A ring-shaped choke of about 30 g lies flat on a circuit board, with live copper tracks beneath it. Something must sit between the two: it carries the choke and keeps its enamelled turns from rubbing on the copper until epoxy is poured round everything.

Measured from the choke's axis, the underside of the winding is flat only between radii of 8.2 and 10.3 mm, and curves up on either side. Two wire tails, 2.4 mm thick, go down into the board at a radius of 12.8 mm. They reach 3.6 mm below the winding, and must still stand at least 0.8 mm out of the 1.6 mm board for soldering. Expect 40 V and up to 100 °C. The yearly need is 30,000.

This is a spacer and an insulator with no shape to form, so a disc die-cut from vulcanised fibre does the job. The sheet is tough, insulates well and takes glue on both faces.

The diameter is 20.5 mm. That supports the winding almost to the edge of its flat ring, and stays 1.3 mm clear of the tails, so it needs no notches. I leave the middle solid, because a hole would add a cut and uncover copper.

The tails limit the thickness: 3.6 less 1.6 for the board and 0.8 for solder leaves 1.2 mm. A 1 mm sheet fits, and lets the tails stand 1.0 mm out of the board.

The part in build123d (millimetres):

```python
"""Choke base."""

from build123d import *

BASE_D, BASE_T = 20.5, 1  # carries the choke and keeps its turns off the copper
UPRIGHT = (Align.CENTER, Align.CENTER, Align.MIN)

with BuildPart() as base:
    Cylinder(BASE_D / 2, BASE_T, align=UPRIGHT)

result = base.part
```
